Passive tail fin for a robotic fish, driven by a soft actuator strip that is very weak and always wet.

- Datum: the strip's root, where it leaves its clamp. The strip is 8 mm high and 0.3 thick, and its tip is at 40 mm.
- The strip sweeps 22 degrees each way at 1 Hz. It gives 0.4 mN m at the root in steady running.
- It swells and changes length, so nothing may be bonded to it, and its tip must stay free to bend.
- A stretched silicone sleeve, 7 mm long, goes round strip and fin from 26.5 to 33.5 mm. The fin must not creep out of it.
- The fin's edge may lie up to 60 mm from the root.
- Fresh water, occasional handling.
- Five a year, plus spares in other shapes for trials.

The strip can spare only a fraction of a millinewton metre, so the fin is PET film 0.2 mm thick. Laser cutting also lets the laboratory try another outline the same day.

It is 29 mm long and widens from 15 mm at the shoulder to 24 mm at its edge, 54 mm from the root. At 1 Hz it moves about 6 g of water at a 44 mm arm. Inertia and drag together need about 0.22 mN m, roughly half of what the strip gives.

The neck is as high as the strip, 8 mm, and has 7 mm of straight edge for the sleeve. A head 10 mm high in front and the shoulder behind keep it from creeping out.

Behind the shoulder a bar of 1.5 mm is left, then a window 9 mm high. The strip's tip swings in it with 1 mm free at its end and 0.5 mm above and below. Corners are rounded to 0.3 mm, so that the film doesn't start to tear there.

The part in OpenSCAD (millimetres):

```openscad
// Fin. The passive fin. Only its neck lies on the strip, unbonded, so that the strip swells and slides freely; the strip's tip swings in its window.
//
// The origin lies at mid-height on the head's front edge, 25.2 aft of the strip's root, on the face that meets the strip; X points aft.
// STRIP_X and BAND_X are measured from the fish's nose, where the root lies at 171.

$fn = 96;

STRIP_L = 50;
STRIP_H = 8;
STRIP_X = 161;
BAND_X = 197.5;  // the elastic sleeve that holds the fin's neck on the strip
BAND_L = 7;
FIN_L = 29;  // clear film, its outline
FIN_ROOT_H = 15;
FIN_H = 24;
FIN_T = 0.2;
FIN_R = 0.3;
FIN_HEAD = 1;  // a head ahead of the sleeve, the neck in it and a bar behind it
FIN_NECK = BAND_L + 2 * FIN_R;
FIN_BAR = 1.5;
FIN_X = BAND_X - FIN_R - FIN_HEAD;
FIN_SHOULDER = FIN_HEAD + FIN_NECK;
FIN_SIDE = [
    [FIN_L, FIN_H / 2],
    [FIN_SHOULDER, FIN_ROOT_H / 2],
    [FIN_SHOULDER, STRIP_H / 2],
    [FIN_HEAD, STRIP_H / 2],
    [FIN_HEAD, STRIP_H / 2 + FIN_HEAD],
    [0, STRIP_H / 2 + FIN_HEAD]
];
FIN_OUTLINE = both_sides(FIN_SIDE);
WINDOW_SIDE = [  // frees the strip's tip
    [STRIP_X + STRIP_L + 1 - FIN_X, STRIP_H / 2 + 0.5],
    [FIN_SHOULDER + FIN_BAR, STRIP_H / 2 + 0.5]
];
FIN_WINDOW = both_sides(WINDOW_SIDE);

// Closes a half outline with its reflection across the X axis.
function both_sides(side) =
    concat(side, [for (i = [len(side) - 1 : -1 : 0]) [side[i][0], -side[i][1]]]);

// Rounds inner and outer corners alike.
module round_corners(r) {
    offset(r = r) offset(r = -2 * r) offset(delta = r) children();
}

module fin() {
    linear_extrude(height = FIN_T)
        round_corners(FIN_R)
            difference() {
                polygon(FIN_OUTLINE);
                polygon(FIN_WINDOW);
            }
}

fin();
```
